A hanging tray charges its battery through its own stem: the steel stem is minus, a brass ring above it is plus, at 9 V. Your part keeps the two apart.

Datum is the stem's flat top face, 26 mm across, and its axis. An M16 steel spigot, also minus, comes down through the middle. The brass ring is 26 mm outside, 18 mm inside and 3 mm high. It sits on your part and must be centred and clear of the spigot. On the ring lies an acetal band, 20 mm outside, which keeps it off the steel nose above. The nose is one piece with the spigot; it is screwed down and clamps the stack through band and ring. A charging wire of 1.2 mm rises 10.6 mm from the axis. Opposite, at 10.4 mm, a 1.5 mm ceramic pin stops everything turning.

Sprung contact balls, 3 mm in diameter, roll over the outside at each docking. Damp wiping. 100 a year.

Two paths need closing: from the ring down to the stem, and from the ring in to the spigot. One stepped ring, turned from acetal rod, does both. Acetal takes up little water and holds its size under the clamp.

The flange is 4.5 mm high, more than the 3 mm ball, so a ball cannot join ring and stem as it rolls past. Its outside is 25.4 mm, a little inside the metal.

A thin sleeve rises from the flange into the brass ring. At 17.9 mm outside it centres the ring's 18 mm bore, and its own 16.1 mm bore slips over the spigot, which leaves a 0.9 mm wall between them. It ends 0.2 mm below the ring's top, so the clamp presses on brass and flange and not on the sleeve.

A 1.6 mm hole passes the wire, and a 1.55 mm hole takes the pin.

The model, in CadQuery:

```python
"""Insulator."""

import cadquery as cq

STEM_D = 26
NOSE_THREAD = 16
WIRE_HOLE = 1.6
WIRE_R = 10.6
INSULATOR_H = 4.5
RING_H = 3
RING_BORE = 18
RING_PIN = (1.5, 10)
RING_PIN_AT = (-10.4, 0)
PIN_PLAY = 0.05

bore, spigot = NOSE_THREAD / 2 + 0.05, RING_BORE / 2 - 0.05

insulator = (
    cq.Workplane("XY")
    .circle(STEM_D / 2 - 0.3)
    .circle(bore)
    .extrude(INSULATOR_H)
    .faces(">Z")
    .workplane()
    .pushPoints([(WIRE_R, 0)])
    .hole(WIRE_HOLE)
    .pushPoints([RING_PIN_AT])
    .hole(RING_PIN[0] + PIN_PLAY)
    .faces(">Z")
    .workplane()
    .circle(spigot)
    .circle(bore)
    .extrude(RING_H - 0.2)
)

result = insulator
```
